In a winch's planetary gearbox, the first carrier has to turn the sun of the second stage. We need the carrier plate that does this, one per winch, 10,000 a year. The sun's end sits in the middle of the plate and is toothed right to its tip: module 1.5, 12 teeth, 20 degrees, profile shift +0.3, 21.9 mm across. Three planet pins with 9.94 mm tenons are riveted into the plate, evenly spaced at 27 mm radius, with heads 12 across. The plate turns inside a ring gear whose teeth leave 87 mm free. It passes on up to 72 N m, at about 280 rpm under load, in grease.

The sun already has teeth, so the plate takes them directly in a hole of the same form, with 0.14 of play between the flanks: the hole is 0.06 wider than the full tooth, and the sun's teeth are cut 0.08 thinner for their backlash with the planets. No key or weld is needed, and the sun can still find its own centre.

At 72 N m the twelve teeth push with about 7.4 kN in all. They overlap by 2.5 mm over the plate's 3.42 thickness, which makes some 73 MPa if they share evenly. In practice a few carry more, so the plate is C45 and hardened.

It is a flat part of one thickness, so it is stamped. The outside is 78 mm: that clears the ring gear by 4.5 all round and leaves 7 mm of steel outside the 10 mm pin holes, enough for the rivet heads to sit on. Between pin holes and toothed hole there are 10.8 mm.

The part in CadQuery (millimetres):

```python
"""First drive plate."""

import math
import cadquery as cq

module, sun, planet, shift = 1.5, 12, 24, 0.3
count, tenon, drive_t, plate_d = 3, 10, 3.42, 78
PRESSURE_ANGLE, SPLINE_PLAY, RING_ADDENDUM = 20, 0.06, 0.65
ORBIT = module * (sun + planet) / 2


def polar(r, angle):
    return r * math.cos(math.radians(angle)), r * math.sin(math.radians(angle))


def flanks(module, teeth, shift, thinner, tip, root):
    """Points up one involute flank and down the other, for each tooth; the first tooth lies on x."""
    pitch, alpha = module * teeth / 2, math.radians(PRESSURE_ANGLE)
    base, r0, r1 = pitch * math.cos(alpha), pitch + module * (shift - root), pitch + module * (shift + tip)
    half = (module * (math.pi / 2 + 2 * shift * math.tan(alpha)) - thinner) / (2 * pitch) + math.tan(alpha) - alpha
    radii = [r0 + (r1 - r0) * k / 4 for k in range(5)]
    rolls = [math.acos(min(base / r, 1)) for r in radii]
    side = [(r, math.degrees(half - math.tan(a) + a)) for r, a in zip(radii, rolls)]
    return [[polar(r, 360 * k / teeth + way * a) for r, a in side[::-way]] for k in range(teeth) for way in (-1, 1)]


def toothed(sides):
    """The closed outline through these flanks."""
    outline = cq.Workplane("XY").moveTo(*sides[-1][-1])
    for side in sides:
        outline = outline.lineTo(*side[0]).spline(side[1:], includeCurrent=True)
    return outline.close()


middle = toothed(flanks(module, sun, shift, -SPLINE_PLAY, 1.15, RING_ADDENDUM)).extrude(drive_t)

plate = (
    cq.Workplane("XY")
    .circle(plate_d / 2)
    .polarArray(ORBIT, 0, 360, count)
    .circle(tenon / 2)
    .extrude(drive_t)
    .cut(middle)
)

result = plate
```
